At the front of a chair's arm rail, a link connects the rail to the seat. This lug carries the link's upper pivot.

- Datum: the front end of the rail's 6 mm base plate, at its underside. The pivot's axis runs across the rail, 33 mm ahead of the datum and 12 mm below it.
- The pivot is a shoulder screw with 16 mm of M10 thread. It goes in from the outer side, on a washer of 20 mm diameter; a thin M10 nut, 5 mm high, locks it on the inner side.
- The link pushes or pulls with about 310 N.
- The lug stays in view beside blue upholstery and is wiped daily.
- 1,200 a year.

Strength hardly matters here: 310 N at 33 mm ahead of the plate is 10 Nm, which the lug's 23 mm of depth there bears at 14 MPa. The thread sets the thickness. In 8 mm plate an M10 thread has five full turns, and with the 5 mm nut the screw's 16 mm are well used.

The lug is laser cut from S355. Round the pivot it is 25 mm deep, and its corners are rounded at 12 mm, so the 20 mm washer still seats wholly on the plate. Behind the pivot the lower edge sweeps up towards the rail plate, and the lug ends 43 mm behind the plate's front. That length is welded to its underside.

The hole is drilled and tapped after welding, which keeps the pivot square to the rail. The lug is powder coated with the rail, then painted blue to match the upholstery.

The model, in OpenSCAD:

```openscad
/*
Front lug. x runs forward and z up from the rail's rear pivot; the brief's datum is at x = 441, z = 27.
*/

$fn = 96;

THICK = 8;
RAIL_Z = 27;
RAIL_FRONT = [474, 15];
// [x, z] or [x, z, corner radius], counterclockwise
FRONT_LUG = [[398, RAIL_Z], [398, RAIL_Z - 5], [445, 2, 40], [487, 2, 12], [487, RAIL_Z, 12]];
ARC_STEPS = 24;

function xz(p) = [p[0], p[1]];
function unit(v) = v / norm(v);

// Points of the arc that rounds corner p, between its neighbours prev and next
function arc(prev, p, next, r) =
    let (
        u = unit(prev - p),
        v = unit(next - p),
        half = acos(u * v) / 2,
        centre = p + unit(u + v) * r / sin(half),
        start = atan2(u[0], -u[1]),
        sweep = 180 - 2 * half
    )
    [for (i = [0 : ARC_STEPS])
        let (a = start + sweep * i / ARC_STEPS)
        centre + r * [cos(a), sin(a)]];

function rounded(pts) =
    let (n = len(pts))
    [for (i = [0 : n - 1])
        let (p = pts[i])
        each len(p) < 3
            ? [p]
            : arc(xz(pts[(i + n - 1) % n]), xz(p), xz(pts[(i + 1) % n]), p[2])];

module front_lug() {
    rotate([90, 0, 0])
        linear_extrude(height = THICK, center = true)
            difference() {
                polygon(rounded(FRONT_LUG));
                translate(RAIL_FRONT)
                    circle(d = 10);
            }
}

front_lug();
```
